We need 300 holders a year for a quadcopter's receiver antenna, an upright whip with a 5 mm sleeve. Take the foot of the left rear standoff as datum; it is round, 5 mm across and 35 mm tall. A 2 mm deck lies on top, held by an M3 screw, and is slid aft into place after the holder is on. The deck's edge runs from 12 mm outboard at 6 mm ahead to 2 mm outboard at 8.5 mm behind. Another fitting's 8 mm sleeve takes the standoff from 8 mm up. A propeller 178 mm across turns about a point 21 mm ahead and 109 mm outboard, and must not touch. The holder mustn't swing round in flight.

A collar 8 mm high is all that the standoff has room for, and alone it could turn. So the part is an open frame: collar at the foot, an upright outside the deck's edge, and a strap back over the deck to the same screw, which clamps it against turning. I print it in PA12 on its front face, so the layers run round the frame and not across it. The collar stands 0.7 mm proud of that face (4.2 mm against 3.5 mm from the standoff's axis), so the rest of the face must be printed on 0.7 mm of support.

The upright stands 13 to 16.5 mm outboard, which clears the deck and leaves 5 mm to the propeller. The strap sits 0.3 mm above the deck and has a 1 mm lead-in, so the deck slides under freely and the screw then springs the strap down.

The whip pushes down into two lugs, 9 mm behind the standoff, the upper one above the strap. Set well apart, they keep it upright. The lugs and the collar are slit and reamed to 4.9 mm, so nylon can spring round 5 mm parts.

CAD program (FreeCAD, mm):

```python
"""Receiver antenna holder. The origin is the foot of the left tail standoff. Its collar grips that and stands on the main plate; its strap lies over the deck."""

import FreeCAD as App
import Part
from FreeCAD import Vector

M3_PRINTED = 3.4
BAY_H = 35
DECK_T = 2
POST_D = 5  # a catalogue round aluminium standoff of drawn bar, h9, with M3 at both ends
GRIP = 0.1
LEAD_IN_D = 6
GRIP_BORE = POST_D - GRIP
SLIT_W = 0.8
COLLAR_H = 8
HOLDER_FRONT, HOLDER_BACK, STRAP_T, STRAP_W, COLLAR_D = -3.5, 4.5, 4.5, 7, 8.4
STRAP_GAP, STRAP_LEAD_IN = 0.3, 1  # the deck slides in under the strap, and the screw then springs the strap down
STRAP_Z = BAY_H + DECK_T + STRAP_GAP
WHIP_D = 5
UPRIGHT_IN, UPRIGHT_OUT, GUSSET_W, GUSSET_H = 13, 16.5, 1.5, 5
STRUT_FOOT, STRUT_RISE, STRUT_DEPTH = 4.5, 15.5, 5
LUG_W, LUG_X, LUG_R = 8.5, 9, 1.5
LUG_Y, LUG_BORE = LUG_W / 2 - UPRIGHT_OUT, WHIP_D - GRIP
NECK_FRONT, NECK_W = 1, 6
LUGS = ((14.5, 7, 15), (43.5, 5.5, 13.2))  # (z, height, x of its end)


def prism(points, direction):
    """Extrude the closed polygon through the points."""
    return Part.Face(Part.makePolygon(points + points[:1])).extrude(direction)


strap_top = STRAP_Z + STRAP_T
head_z = LUGS[1][0] + LUGS[1][1]

eye_r = STRAP_W / 2
eye = Part.Arc(Vector(eye_r, 0, STRAP_Z), Vector(0, eye_r, STRAP_Z), Vector(-eye_r, 0, STRAP_Z)).toShape()
sides = Part.makePolygon([
    Vector(HOLDER_FRONT, 0, STRAP_Z),
    Vector(HOLDER_FRONT, -UPRIGHT_IN, STRAP_Z),
    Vector(HOLDER_BACK, -UPRIGHT_IN, STRAP_Z),
    Vector(HOLDER_BACK, 0, STRAP_Z),
    Vector(eye_r, 0, STRAP_Z),
])
strap = Part.Face(Part.Wire([eye] + sides.Edges)).extrude(Vector(0, 0, STRAP_T))
# The lead-in for the deck runs along the strap's lower front edge and round its eye
underside = [e for e in strap.Edges if abs(e.CenterOfMass.z - STRAP_Z) < 1e-4]
lead_in = [e for e in underside
           if isinstance(e.Curve, Part.Circle) or abs(e.CenterOfMass.x - HOLDER_FRONT) < 1e-4]
strap = strap.makeChamfer(STRAP_LEAD_IN, lead_in)
strap = strap.cut(Part.makeCylinder(M3_PRINTED / 2, STRAP_T + 2, Vector(0, 0, STRAP_Z - 1)))

upright = prism([Vector(HOLDER_FRONT, y, z) for y, z in (
    (0, 0), (0, COLLAR_H), (-STRUT_FOOT, COLLAR_H), (-UPRIGHT_IN, STRUT_RISE + STRUT_DEPTH),
    (-UPRIGHT_IN, STRAP_Z - GUSSET_H), (GUSSET_W - UPRIGHT_IN, STRAP_Z), (GUSSET_W - UPRIGHT_IN, strap_top),
    (-UPRIGHT_OUT, strap_top), (-UPRIGHT_OUT, STRUT_RISE), (-STRUT_FOOT, 0))],
    Vector(HOLDER_BACK - HOLDER_FRONT, 0, 0))
collar = Part.makeCylinder(COLLAR_D / 2, COLLAR_H)
holder = strap.fuse([upright, collar]).removeSplitter()

sink = (LEAD_IN_D - GRIP_BORE) / 2  # depth of a 90 degree countersink
holder = holder.cut(Part.makeCylinder(GRIP_BORE / 2, COLLAR_H))
holder = holder.cut(Part.makeCone(LEAD_IN_D / 2, GRIP_BORE / 2, sink))
holder = holder.cut(Part.makeBox(COLLAR_D, SLIT_W, COLLAR_H, Vector(0, -SLIT_W / 2, 0)))

# The head of the upright leans back, and widens to a neck that carries the upper lug
head = prism([Vector(x, -UPRIGHT_IN, z) for x, z in (
    (HOLDER_FRONT, strap_top), (HOLDER_BACK, strap_top), (HOLDER_BACK, head_z))],
    Vector(0, UPRIGHT_IN - UPRIGHT_OUT, 0))
neck = prism([Vector(x, -UPRIGHT_OUT, z) for x, z in (
    (NECK_FRONT, strap_top), (HOLDER_BACK, strap_top), (HOLDER_BACK, head_z),
    ((NECK_FRONT + HOLDER_BACK) / 2, head_z))],
    Vector(0, NECK_W, 0))
holder = holder.fuse(head).fuse(neck).removeSplitter()

# The whip is pushed down into both lugs, and a thinner one is tied to the upright; each lug is slit at the back
for z, height, end_x in LUGS:
    lug = Part.makeBox(end_x - HOLDER_BACK, LUG_W, height, Vector(HOLDER_BACK, LUG_Y - LUG_W / 2, z))
    corners = [e for e in lug.Edges
               if abs(e.CenterOfMass.x - end_x) < 1e-4 and abs(e.CenterOfMass.z - z - height / 2) < 1e-4
               and abs(e.CenterOfMass.y - LUG_Y) > 1]
    lug = lug.makeFillet(LUG_R, corners)
    lug = lug.cut(Part.makeBox(end_x - LUG_X, SLIT_W, height, Vector(LUG_X, LUG_Y - SLIT_W / 2, z)))
    lug = lug.cut(Part.makeCylinder(LUG_BORE / 2, height, Vector(LUG_X, LUG_Y, z)))
    lug = lug.cut(Part.makeCone(LUG_BORE / 2, LEAD_IN_D / 2, sink, Vector(LUG_X, LUG_Y, z + height - sink)))
    holder = holder.fuse(lug).removeSplitter()

result = holder
Part.show(result)
```
